- Underneath a toy dumper, a 4 mm rivet ends in a rolled steel edge, 6 mm across and 0.6 mm high. This part keeps fingers off it.
- It also spreads the rivet's clamping over a flat steel plate that lies on top of it. The plate is 16 mm wide and 25.8 mm long: it is rounded about the rivet's axis and runs out past the dowel named below.
- The tool that rolls the rivet is 8 mm across and comes from below.
- Another tool, 9 mm across, works on a dowel 12.3 mm from the rivet's axis, with this part already in place.
- The floor is 15.4 mm below the plate's underside; leave at least 10 mm free.
- Quantity: 100,000 a year.

A flange with a raised ring does both jobs. It is die-cast in zinc, parted on its flat top face, and left bare.

The flange is 15 mm across and 2 mm thick. That covers nearly the plate's full width round the rivet, about half of its area, and its 7.5 mm radius stays outside the dowel tool, which comes to 12.3 - 4.5 = 7.8 mm from the axis.

The ring is 11.4 mm across, 1.8 mm deep and 1.2 mm thick. Its recess is at least 8.8 mm wide clear of the rounding in its corner, which narrows the floor to 8.0 mm. The 8 mm tool stops on the rolled edge, 0.6 mm off that floor, so it fits. The rolled edge stands 0.6 mm high, so it ends 1.2 mm inside the ring. A small fingertip may still touch it, so the rolled edge must be smooth; this is to be tested. In all the part is 3.8 mm deep and leaves 11.6 mm to the floor.

The rivet hole is 4.2 mm. All upright faces taper slightly for the draw, and the ring's edges are rounded by 0.4 mm.

The part in CadQuery (millimetres):

```python
"""Pivot cap."""

import cadquery as cq

WALL = 1.2
RIVET_HOLE = 4.2
TAIL_D = 6
CAP_D, CAP_T, CAP_BOSS_D, CAP_BOSS_H = 15, 2, 11.4, 1.8


low, lean = -CAP_T - CAP_BOSS_H, 0.1
points = [(RIVET_HOLE / 2, 0), (RIVET_HOLE / 2 + lean / 2, -CAP_T), (CAP_BOSS_D / 2 - WALL - lean, -CAP_T), (CAP_BOSS_D / 2 - WALL, low),
          (CAP_BOSS_D / 2, low), (CAP_BOSS_D / 2 + lean, -CAP_T), (CAP_D / 2 - lean, -CAP_T), (CAP_D / 2, 0)]
section = (
    cq.Sketch()
    .polygon(points + points[:1])
    .vertices(cq.selectors.BoxSelector((TAIL_D / 2, low - 1, -1), (CAP_D / 2, -lean, 1)))
    .fillet(0.4)
    .reset()
)
cap = cq.Workplane("XZ").placeSketch(section).revolve(360, (0, 0, 0), (0, 1, 0))

result = cap
```
